This plate closes the underside of a robot's base and keeps floor water and chips away from the cables inside. The base stands on three feet, at 0°, 120° and 240° round its vertical axis.

The plate meets a milled rim 9 mm above the floor. The rim is six-sided, with 50 mm corners: its sides lie 197 mm from the axis toward the feet and 232 mm between them. It is 20 mm wide, with a 3 mm O-ring in a groove 2.4 mm deep, 13 mm in from the edge. Blind M5 threads lie outside the ring: on each foot side 190 mm from the axis at 0 and ±108 mm along it, on each side between 225 mm from the axis at ±44 mm.

The floor is flat within 0.5 mm. Nothing loads the plate but the ring. 1,500 a year.

Height is the tight limit: plate and screw heads must fit in 9 mm and miss a floor that may rise 0.5 mm. A 4.76 mm sheet with 2.75 mm button heads takes 7.5 mm and leaves 1.5 mm. The sheet still has to press the O-ring by 0.6 mm between screws up to 108 mm apart, so I use the room rather than go thinner.

It is aluminium 5052, because the underside stays wet and cannot be repainted once the robot is bolted down. The outline matches the rim, with flats at 197 and 232 mm and 50 mm corners. Fifteen 5.5 mm holes take the screws, all outside the ring, so they need no seals of their own.

With no bends or threads it comes straight off the laser; the edges are broken and it is painted.

CAD program (build123d, mm):

```python
"""Bottom plate. The origin is on the base's vertical axis, with x toward the foot at 0°; z = 0 is the plate's underside, 4.24 mm above the floor."""

import math
from collections import namedtuple
from functools import cache
from build123d import *

ARM_LENGTH = 900
GASKET_SHEET = 0.6
SOFT_SHEET = 2
FOAM_SHEET = 3
FOAM = 2
PITCH = {3: 0.5, 4: 0.7, 5: 0.8, 6: 1, 8: 1.25, 10: 1.5, 12: 1.75, 16: 2, 20: 2.5}
FINE, DRILL_POINT = 1.5, 140  # pitch of glands and oil plugs; angle of the drills
CLEAR = {3: 3.4, 4: 4.5, 5: 5.5, 6: 6.6, 8: 9, 10: 11, 12: 13.5, 16: 18.5}
Ring = namedtuple("Ring", "bore outside width")
Bolts = namedtuple("Bolts", "size count circle start", defaults=(0,))
FOOT_ANGLES = (0, 120, 240)
BOX_HALF = 165
BOX_BACK = -350
BOX_FRONT_R = 233
HATCH_X, HATCH = -294, (82, 284)
PORT_Z = 94
PORT = (250, 72)
CONNECTOR_PLATE = (296, 104)
CONNECTOR_SHEET = 4.76
BASE_COVER_SHEET, BASE_COVER_FRONT, BASE_COVER_BACK = 6.35, -196, -368
BASE_COVER_SCREWS = [(x, s * y) for x, y in ((-343, 150), (-343, 50), (-212, 150), (-240, 50)) for s in (1, -1)]
CONNECTOR_SCREWS = [*((y, PORT_Z + s * 45) for y in range(-136, 137, 68) for s in (1, -1)), *((s * 136, PORT_Z) for s in (1, -1))]
BOTTOM_SHEET = 4.76
BOTTOM_SIDES = (197, 232)
BOTTOM_CORNER = 50
BOTTOM_SCREW_IN = 7
BOTTOM_SCREW_ROWS = ((-108, 0, 108), (-44, 44))
DOG_LENGTH = 78
DOG_WIDTH = 22
DOG_SHEET = 15.88
DOG_PIVOT = 10
Motor = namedtuple("Motor", "side corner bolts pilot flange length box shaft nose bore screw")
MOTOR_1 = Motor(130, 26, Bolts(8, 4, 145, 45), 110, 14, 182, 52, 32, 30, 20, 8)
LID_SHEET = 4.76
GLAND_PLATE = (88, 32)
GLAND_WINDOW = (58, 22)
GLAND_PLATE_SCREWS = [(-37, 0), (37, 0)]
LID_2_SOCKET = 166
Gear = namedtuple("Gear", "module teeth width thinning", defaults=(0.01,))  # thinning: its share of the play; a mesh that is set gets 0.02 at its tightest place
WRIST_PINION, WRIST_IDLER, WRIST_WHEEL = (Gear(1.25, teeth, width, 0.045) for teeth, width in ((40, 10), (64, 11), (72, 10)))


def centres(a, b):
    return a.module * (a.teeth + b.teeth) / 2


def polar(radius, angle, about=(0, 0)):
    return about[0] + radius * math.cos(math.radians(angle)), about[1] + radius * math.sin(math.radians(angle))


TURRET = Ring(56, 64, 88)
BRIDGE_POSTS = [(-12, -50), (12, 50)]
BRIDGE_SHEET = 4.76
Hub = namedtuple("Hub", "z face seat inside cover_y opening cover_d cover_bolts relief")
SHOULDER_HUB = Hub(0, -116, -122, -142, -208, 226, 262, Bolts(5, 6, 244), 258)
ELBOW_HUB = Hub(ARM_LENGTH, -152, -157, -177, -238, 148, 182, Bolts(5, 6, 166), 202)
HUB_COVER_SHEET = 4.76
OUTLET = (112, 44)
OUTLET_BORE = (70, 26)
OUTLET_SCREW = 46
BARREL_LEFT = -61
HOUSING_WALL = 9
SEAM = [(-58, -118, 12), (120, -104, 60), (200, -84, 24), (200, 140, 12), (171, 165, 6), (171, 290, 16), (126, 331, 20), (-65, 331, 30), (-112, 280, 30), (-112, 112, 12), (-58, 112, 6)]
COVER_EAR = 4
EAR_WAYS = {(178, 186): 180, (166, 305): 228, (-92, 313): 317, (30, 338): 270, (40, -117): 95}  # each ear's screw, and the direction from it to the wall
COVER_EARS, COVER_SUNK = list(EAR_WAYS), [(192, 98), (192, -48), (-104, 140)]
COVER_SLEEVE = Ring(CLEAR[5], 8, COVER_EAR + FOAM)
ENTRY_AT = (98, -8)
ENTRY = (150, 78)
ENTRY_WINDOW = (122, 72, 56)
ENTRY_SCREWS = [(ENTRY_AT[0] + u, ENTRY_AT[1] + s * 33) for u in (-40, 69) for s in (1, -1)]
BRACKET_SHEET = 6.35
BRACKET_SCREWS = [(-46, 66), (-6, 48)]
BRACKET = [(-114, 6, 5), (4, 30, 5), (6, 58, 5), (-104, 98, 5), (-114, 96, 5)]
BRACKET_CLAMP_AT = (-86, 50)
LAY_ANGLE = 20
MOTOR_4_ANGLE = 122
B6304 = Ring(20, 52, 15)
BUSH = Ring(46, 72, B6304.width + 2)
BUSH_SWING = 20
BUSH_BOLTS = Bolts(4, 2, 62, 90)
LEVER_SHEET = 2.66
LEVER_SLOT_R = 66
LEVER_HOLE_R = 76
LEVER_END = 82
LEVER_ANGLE = LAY_ANGLE - MOTOR_4_ANGLE
CHEEK_R = 86
CHEEK_TAIL_R = 46
IDLER_X = -centres(WRIST_IDLER, WRIST_WHEEL)
CROSS_X = IDLER_X - centres(WRIST_PINION, WRIST_IDLER)
WRIST_COVER_SCREWS = [(x, s * z) for x, z in (polar(77.5, 55), (-62, 62), (-120, 47), (-176, 27)) for s in (1, -1)]
BOARD_HOLES = [(u, v) for u in (-32, 32) for v in (-60, 60)]
BRAKE_BOARD_AT, MEASURING_BOARD_AT = (HATCH_X, 68), (HATCH_X, -68)
PAD_AT = (-286, 52)
BUTTON_HOLE = 15
BUTTONS = [(u, v) for u in (-10, 10) for v in (-20, 0, 20)]
EARTH_SCREWS = [(-34, PORT_Z + 24), (-58, PORT_Z + 24), (-46, PORT_Z - 4)]
POWER_SOCKET_Y, SIGNAL_SOCKET_Y, POWER_CUTOUT, POWER_SCREWS = 45, -80, (112, 36), [(u, v) for u in (-65, 65) for v in (-16, 16)]  # size 24B
BRANCH_PITCH = 36
WAYS = {"+X": (1, 0, 0), "-X": (-1, 0, 0), "+Y": (0, 1, 0), "-Y": (0, -1, 0), "+Z": (0, 0, 1), "-Z": (0, 0, -1)}
CUT, KEEP = Mode.SUBTRACT, Mode.INTERSECT


def facing(up, at=(0, 0, 0)):
    """The plane through a point that looks along a named axis or a vector."""
    normal = Vector(WAYS.get(up, up)).normalized()
    across = Vector(0, 1, 0) if abs(normal.X) > 0.9 else Vector(1, 0, 0)
    return Plane(at, across - normal * across.dot(normal), normal)


def circle_of(bolts):
    return [polar(bolts.circle / 2, bolts.start + 360 * k / bolts.count) for k in range(bolts.count)]


def oblong(length, width, radius=0, at=(0, 0)):
    return [(at[0] + u * length / 2, at[1] + v * width / 2, radius) for u, v in ((-1, -1), (1, -1), (1, 1), (-1, 1))]


def octagon(side, corner, radius=3):
    a, b = side / 2, side / 2 - corner
    return [(u, v, radius) for u, v in ((a, -b), (a, b), (b, a), (-b, a), (-a, b), (-a, -b), (-b, -a), (b, -a))]


def corners_of(points):
    """Each corner with its radius and the directions to its two neighbours."""
    spots = [Vector(*p[:2]) for p in points]
    for k, spot in enumerate(spots):
        yield spot, (*points[k], 0)[2], (spots[k - 1] - spot).normalized(), (spots[(k + 1) % len(spots)] - spot).normalized()


def inset(points, wall):
    """An anticlockwise outline, moved in by a wall."""
    moved = []
    for spot, radius, back, on in corners_of(points):
        a, b = Vector(back.Y, -back.X), Vector(-on.Y, on.X)
        spot += (a + b) * (wall / (1 + a.dot(b)))
        moved.append((spot.X, spot.Y, max(radius - math.copysign(1, on.cross(back).Z) * wall, 2)))
    return moved


def outline(points, plane=Plane.XY):
    """The sketch of an outline with rounded corners."""
    edges, ends = [], []
    for spot, radius, back, on in corners_of(points):
        half = math.radians(back.get_angle(on)) / 2
        reach = radius / math.tan(half)
        ends.append((spot + back * reach, spot + (back + on).normalized() * (radius / math.sin(half) - radius) if radius else None, spot + on * reach))
    for (start, crown, end), following in zip(ends, ends[1:] + ends[:1]):
        if crown is not None:
            edges.append(Edge.make_three_point_arc(start, crown, end))
        edges.append(Edge.make_line(end, following[0]))
    return plane * Face(Wire(edges))


def prism(axis, shape, start, end, mode=Mode.ADD):
    """Extrudes an outline or a sketch along X (drawn in y, z), Y (x, z) or Z (x, y)."""
    plane = {"X": Plane.YZ.offset(start), "Y": Plane.XZ.offset(-start), "Z": Plane.XY.offset(start)}[axis]
    extrude(outline(shape, plane) if isinstance(shape, list) else plane * shape, end - start, dir=WAYS["+" + axis], mode=mode)


def turned(section, plane=Plane.XY, mode=Mode.ADD):
    """Revolves a section about the normal of a plane."""
    revolve(outline(section, Plane(plane.origin, plane.x_dir, -plane.y_dir)), Axis(plane.origin, plane.z_dir), mode=mode)


def rounds(axis, points, d, start, end, mode=Mode.ADD):
    """Round bosses or plain holes along an axis."""
    with BuildSketch() as circles:
        with Locations(*points):
            Circle(d / 2)
    prism(axis, circles.sketch, start, end, mode)


Seat = namedtuple("Seat", "name up at d height cored lead island slope", defaults=(0, 0, 0, 45))
Land = namedtuple("Land", "name up at shape height pocket", defaults=(False,))
Band = namedtuple("Band", "name up at shape width height")
Drilled = namedtuple("Drilled", "name up at d depth reamed sunk", defaults=(False, 0))
Tapped = namedtuple("Tapped", "name up at d depth pitch drilled", defaults=(0, 0))


def tap_drill(hole):
    """Pitch, drill diameter and drilled depth of a tapped hole."""
    pitch = hole.pitch or PITCH[hole.d]
    return pitch, round(hole.d - pitch + 0.01, 1), hole.drilled or hole.depth + 2.5 * pitch


def point_of(d):
    return d / 2 / math.tan(math.radians(DRILL_POINT / 2))


def section_of(cut):
    r = cut.d / 2
    if isinstance(cut, Tapped):
        _, drill, deep = tap_drill(cut)
        return [(0, 1), (r, 1), (r, -cut.depth), (drill / 2, -cut.depth), (drill / 2, -deep), (0, -deep - point_of(drill))]
    if isinstance(cut, Drilled):
        mouth = [(cut.sunk / 2, 1), (cut.sunk / 2, 0), (r, r - cut.sunk / 2)] if cut.sunk else [(r, 1)]
        return [(0, 1), *mouth, (r, -cut.depth), (0, -cut.depth - point_of(cut.d))]
    lead, island = (cut.lead, cut.island / 2) if isinstance(cut, Seat) else (0, 0)
    return [(island, 0), (r, 0), *([(r, cut.height - lead / math.tan(math.radians(cut.slope)))] if lead else []), (r + lead, cut.height), (island, cut.height)]


def machine(cuts):
    """Cuts a list of machined features into the part that is being built."""
    for cut in cuts:
        with BuildPart(mode=Mode.PRIVATE) as cutter:
            if isinstance(cut, Land):
                prism("Z", cut.shape, 0, cut.height)
            elif isinstance(cut, Band):
                prism("Z", cut.shape, 0, cut.height)
                prism("Z", inset(cut.shape, cut.width), 0, cut.height, CUT)
            else:
                turned(section_of(cut))
        add([facing(cut.up, at).location * cutter.part for at in cut.at], mode=CUT)


def spun(point, angle):
    return tuple(Vector(*point).rotate(Axis.Z, angle))[:2]


BOTTOM = [(*spun((BOTTOM_SIDES[0], s * (2 * BOTTOM_SIDES[1] - BOTTOM_SIDES[0]) / math.sqrt(3)), a), BOTTOM_CORNER) for a in FOOT_ANGLES for s in (-1, 1)]
BOTTOM_SCREWS = [spun((side - BOTTOM_SCREW_IN, v), a + turn) for a in FOOT_ANGLES for side, row, turn in zip(BOTTOM_SIDES, BOTTOM_SCREW_ROWS, (0, 60)) for v in row]


def level(points, z):
    return [(x, y, z) for x, y in points]


def rear_gasket_sketch():
    """The rim of the rear cover with its ears, open where motor 3 passes."""
    with BuildSketch() as gasket:
        add(outline(SEAM))
        add(outline(inset(SEAM, HOUSING_WALL), Plane.XY), mode=CUT)
        with Locations(*COVER_EARS):
            Circle(9)
        with Locations(*((y - math.copysign(1, y), z) for y, z in COVER_SUNK)):
            Circle(8)
        with Locations((BARREL_LEFT, 0)):
            Rectangle(40, 146, mode=CUT)
    return gasket.sketch


def pear(front_r, tail_r):
    """The sketch of a cheek: a circle on axis 5 and one on the cross shaft, joined by tangents."""
    angle = math.degrees(math.acos((tail_r - front_r) / -CROSS_X))
    with BuildSketch() as cheek:
        with BuildLine():
            nose = ThreePointArc(polar(front_r, -angle), (front_r, 0), polar(front_r, angle))
            tail = ThreePointArc(polar(tail_r, angle, (CROSS_X, 0)), (CROSS_X - tail_r, 0), polar(tail_r, -angle, (CROSS_X, 0)))
            Line(nose @ 1, tail @ 0)
            Line(tail @ 1, nose @ 0)
        make_face()
    return cheek.sketch


LID_1_SCREWS = [(u, v) for u in (-38, 38) for v in (-59, 59)]


def terminal_room(motor):
    return octagon(motor.side - 2 * motor.flange + 6, 26)


def lid_socket(play):
    """The outline in which the lid of motor 2 fits over the terminal box."""
    return octagon(LID_2_SOCKET - play, 44, 10)


SIGNAL_SCREWS = [(u, v) for u in (-10, 10) for v in (-10, 10)]


def base_cover_sketch(back):
    with BuildSketch() as cover:
        add(outline([(back, -BOX_HALF, 14), (BASE_COVER_FRONT, -BOX_HALF, 6), (BASE_COVER_FRONT, BOX_HALF, 6), (back, BOX_HALF, 14)]))
        Circle(BOX_FRONT_R, mode=CUT)
    return cover.sketch


def lever_sketch():
    """A ring on the eccentric bush, and a fan that carries the slot."""
    half = BUSH_SWING + 8
    with BuildSketch() as lever:
        add(outline([(0, 0), *(polar(2 * LEVER_END, LEVER_ANGLE + a) for a in (-half, half))]))
        Circle(LEVER_END, mode=KEEP)
        Circle(BUSH.outside / 2 + 1)
        fillet(lever.vertices(), 4)
    return lever.sketch


def lever_slot():
    with BuildSketch() as slot:
        SlotArc(Edge.make_three_point_arc(*(polar(LEVER_SLOT_R, LEVER_ANGLE + a) for a in (-BUSH_SWING, 0, BUSH_SWING))), CLEAR[6])
    return slot.sketch


def shifted(points, at):
    return [(at[0] + u, at[1] + v) for u, v in points]


def twin(pitch=BRANCH_PITCH):
    return [(-pitch / 2, 0), (pitch / 2, 0)]


def gland_holes(points, size, thick):
    return [Tapped("glands", "+Z", level(points, thick), size, thick + 3, FINE)]


Flat = namedtuple("Flat", "thick shape holes windows cuts", defaults=((), ()))
STANDOFFS = shifted(BOARD_HOLES, BRAKE_BOARD_AT) + shifted(BOARD_HOLES, MEASURING_BOARD_AT)
POWER_AT, SIGNAL_AT = (POWER_SOCKET_Y, PORT_Z), (SIGNAL_SOCKET_Y, PORT_Z)
ENTRY_HOLES = shifted(ENTRY_SCREWS, (-ENTRY_AT[0], -ENTRY_AT[1]))
FLAT = {
    "Base cover": Flat(BASE_COVER_SHEET, base_cover_sketch(BASE_COVER_BACK), [(CLEAR[5], BASE_COVER_SCREWS), (BUTTON_HOLE, shifted(BUTTONS, PAD_AT))], [],
                       [Drilled("standoffs", "+Z", level(STANDOFFS, BASE_COVER_SHEET), 4.2, 8)]),
    "Base gasket": Flat(GASKET_SHEET, base_cover_sketch(BOX_BACK), [(CLEAR[5], BASE_COVER_SCREWS)], [oblong(*HATCH, 8, (HATCH_X, 0))]),
    "Connector plate": Flat(CONNECTOR_SHEET, oblong(*CONNECTOR_PLATE, 6, (0, PORT_Z)), [(CLEAR[5], CONNECTOR_SCREWS), (20, [SIGNAL_AT])], [oblong(*POWER_CUTOUT, 3, POWER_AT)],
                            [Tapped("power socket", "+Z", level(shifted(POWER_SCREWS, POWER_AT), CONNECTOR_SHEET), 4, 7), Tapped("signal socket", "+Z", level(shifted(SIGNAL_SCREWS, SIGNAL_AT), CONNECTOR_SHEET), 3, 7),
                             Tapped("earth screws", "+Z", level(EARTH_SCREWS, CONNECTOR_SHEET), 4, 7)]),
    "Connector gasket": Flat(SOFT_SHEET, oblong(*CONNECTOR_PLATE, 6, (0, PORT_Z)), [(CLEAR[5], CONNECTOR_SCREWS)], [oblong(*PORT, 10, (0, PORT_Z))]),
    "Bottom plate": Flat(BOTTOM_SHEET, BOTTOM, [(CLEAR[5], BOTTOM_SCREWS)]),
    "Stop dog": Flat(DOG_SHEET, oblong(DOG_LENGTH + DOG_WIDTH, DOG_WIDTH, 10, (DOG_LENGTH / 2, 0)), [], cuts=[Drilled("pivot", "+Z", [(0, 0, DOG_SHEET)], DOG_PIVOT + 0.1, 18, reamed=True)]),
    "Cable bridge": Flat(BRIDGE_SHEET, [(-27, -58, 8), (2, -64, 8), (39, -26, 24), (39, 20, 24), (27, 58, 8), (-2, 64, 8), (-39, 26, 24), (-39, -20, 24)],  # it holds the turret down
                         [(CLEAR[6], BRIDGE_POSTS), (TURRET.outside + 2, [(0, 0)])]),
    "Motor 1 lid": Flat(LID_SHEET, oblong(MOTOR_1.side, MOTOR_1.side, 9), [(CLEAR[4], LID_1_SCREWS)]),
    "Setting lever": Flat(LEVER_SHEET, lever_sketch(), [(BUSH.bore, [(0, 0)]), (CLEAR[BUSH_BOLTS.size], circle_of(BUSH_BOLTS)),  # a pin in one of the rim's holes swings it
                                                        (4, [polar(LEVER_HOLE_R, LEVER_ANGLE + a) for a in (-BUSH_SWING, 0, BUSH_SWING)])], [lever_slot()]),
    "Shoulder cover": Flat(HUB_COVER_SHEET, SHOULDER_HUB.cover_d, [(CLEAR[5], circle_of(SHOULDER_HUB.cover_bolts))], cuts=gland_holes(twin(), 25, HUB_COVER_SHEET)),
    "Elbow cover": Flat(HUB_COVER_SHEET, ELBOW_HUB.cover_d, [(CLEAR[5], circle_of(ELBOW_HUB.cover_bolts))]),
    "Outlet plate": Flat(HUB_COVER_SHEET, oblong(*OUTLET, 18), [(CLEAR[5], twin(2 * OUTLET_SCREW))], cuts=gland_holes(twin(), 25, HUB_COVER_SHEET)),
    "Cable bracket": Flat(BRACKET_SHEET, BRACKET, [(CLEAR[6], BRACKET_SCREWS), (CLEAR[6], [(-103, 86), (-102, 26)])], cuts=[Tapped("clamp", "+Z", [(*BRACKET_CLAMP_AT, BRACKET_SHEET)], 6, 9)]),
    **{name: Flat(GASKET_SHEET, hub.cover_d, [(CLEAR[5], circle_of(hub.cover_bolts)), (hub.opening, [(0, 0)])]) for name, hub in (("Shoulder gasket", SHOULDER_HUB), ("Elbow gasket", ELBOW_HUB))},
    "Outlet gasket": Flat(SOFT_SHEET, oblong(*OUTLET, 18), [(CLEAR[5], twin(2 * OUTLET_SCREW))], [oblong(*OUTLET_BORE, 12)]),
    "Entry gasket": Flat(SOFT_SHEET, oblong(*ENTRY, 6), [(CLEAR[5], ENTRY_HOLES)], [oblong(*ENTRY_WINDOW[1:], 12, (ENTRY_WINDOW[0] - ENTRY_AT[0], 0))]),
    "Rear gasket": Flat(FOAM_SHEET, rear_gasket_sketch(), [(COVER_SLEEVE.outside + 0.5, COVER_EARS + COVER_SUNK)]),
    "Gland plate": Flat(LID_SHEET, oblong(*GLAND_PLATE, 5), [(CLEAR[4], GLAND_PLATE_SCREWS)], cuts=gland_holes(twin()[1:], 20, LID_SHEET) + gland_holes(twin()[:1], 16, LID_SHEET)),
    "Gland gasket": Flat(GASKET_SHEET, oblong(*GLAND_PLATE, 5), [(CLEAR[4], GLAND_PLATE_SCREWS)], [oblong(*GLAND_WINDOW, 5)]),
    "Lid 1 gasket": Flat(GASKET_SHEET, oblong(MOTOR_1.side, MOTOR_1.side, 9), [(CLEAR[4], LID_1_SCREWS)], [terminal_room(MOTOR_1)]),
    "Lid 2 gasket": Flat(FOAM_SHEET, lid_socket(1), [], [inset(lid_socket(0), 10)]),
    "Wrist gasket": Flat(GASKET_SHEET, pear(CHEEK_R - 0.5, CHEEK_TAIL_R - 0.5), [(CLEAR[5], WRIST_COVER_SCREWS)], [pear(68.5, 31)]),
}


@cache
def flat_blank(name):
    piece = FLAT[name]
    with BuildPart() as blank:
        if isinstance(piece.shape, int):
            rounds("Z", [(0, 0)], piece.shape, 0, piece.thick)
        else:
            prism("Z", piece.shape, 0, piece.thick)
        for d, points in piece.holes:
            rounds("Z", points, d, 0, piece.thick, CUT)
        for window in piece.windows:
            prism("Z", window, 0, piece.thick, CUT)
    return blank.part


def make_flat(name):
    with BuildPart() as part:
        add(flat_blank(name))
        machine(FLAT[name].cuts)
    return part.part


@cache
def make_bottom_plate():
    return make_flat("Bottom plate")


result = make_bottom_plate()
```
